Lower half of a box that a drone drops on a parachute, with a defibrillator inside that must still work. 40 a year.

- Contents: the defibrillator, 133 x 126 x 50 mm with its upright corners rounded to 16 mm, with a pouch of 120 x 110 x 50 mm on top. Cold or gloved hands must be able to lift them out.
- Lid: 228 x 186 mm, with a plug of 192 x 150 mm that reaches 10 mm into this part and rests on the pouch.
- A strap round lid and box carries everything. It bears on two hard blocks, 30 mm long, 22 mm wide and 15 mm high, let into the middle of the lower long edges.
- Two guides on the aircraft stand 193 mm apart across the box, strap included.
- Lands at about 5 m/s with 1.4 kg in all, on rock, snow or grass.
- Rain, -20 to 40 °C. Light, and easy to see.

Landing brings ½ x 1.4 x 5² = 17.5 J, and the box should take it by crushing, so it is rigid foam. At 40 a year it is routed from a block, because a foam mould would never pay. A sprayed orange skin keeps water and knocks off the surface and makes it easy to find.

Outside it matches the lid at 228 x 186 mm, and it is 133 mm high. The defibrillator lies in a nest with 0.5 mm of play a side and as deep as the device, over a floor of 23 mm. Foam of 47 mm at the ends and 29.5 mm at the sides surrounds it there. But no finger gets into 0.5 mm, and the device's top is level with the nest's rim, so gloved hands would find nothing to grip. A fabric tape 25 mm wide and at most 0.3 mm thick therefore lies under the device and up both its ends, where it leaves at least 0.2 mm of play, with a 100 mm loop at each end folded down beside the pouch.

Above the nest the room widens to 193 x 151 mm, measured over any skin, with 17.5 mm walls. That leaves 20.5 mm or more round the pouch for fingers. The lid's plug is 192 x 150 mm, and in a room of its own size it would have no play and might jam, so this room gives it 0.5 mm a side.

Two seats in the lower edges receive the strap's blocks. What the device feels on bare rock is still to be tested, and so is lifting it out of its close nest by the tape's loops with gloves.

The part in build123d (millimetres):

```python
"""Box."""

from build123d import *

INNER_R = 5.2  # inside corners of milled outlines
BOX_L = 228
BOX_W = 186
BOX_H = 153
BOX_R = 6
BOX_LID_T, BOX_WALL, BOX_PLUG, BOX_ROOM_R = 20, 18, 10, 10
BOX_PLAY = 0.5  # a side round the lid's plug, taken off the wall
NEST = (134, 127, 50)  # its play of 0.5 a side also takes the lifting tape
BLOCK_SIZE = (30, 22, 15)
CUT = Mode.SUBTRACT


def pad(x, y, length, width, z, height, r=0, mode=Mode.ADD, plane=Plane.XY):
    """A rectangle with corner radius r, extruded from the level z of a plane."""
    with BuildSketch(plane.offset(z)) as face:
        with Locations((x, y)):
            RectangleRounded(length, width, r) if r else Rectangle(length, width)
    extrude(face.sketch, height, mode=mode)


def pocket(x, y, length, width, z, depth, r=0, plane=Plane.XY):
    pad(x, y, length, width, z, depth, r, CUT, plane)


def block_seats(z, sense):
    for side in (-1, 1):
        pocket(0, side * BOX_W / 2, BLOCK_SIZE[0], 2 * BLOCK_SIZE[1], z, sense * BLOCK_SIZE[2], INNER_R)


height, floor = BOX_H - BOX_LID_T, BOX_H - BOX_LID_T - BOX_PLUG - 2 * NEST[2]
with BuildPart() as box:
    pad(0, 0, BOX_L, BOX_W, 0, height, BOX_R + 1)
    fillet(box.edges().group_by(Axis.Z)[0], BOX_R)
    pocket(0, 0, BOX_L - 2 * (BOX_WALL - BOX_PLAY), BOX_W - 2 * (BOX_WALL - BOX_PLAY), floor + NEST[2], height, BOX_ROOM_R)
    pocket(0, 0, *NEST[:2], floor, height, BOX_ROOM_R)
    block_seats(0, 1)

result = box.part
```
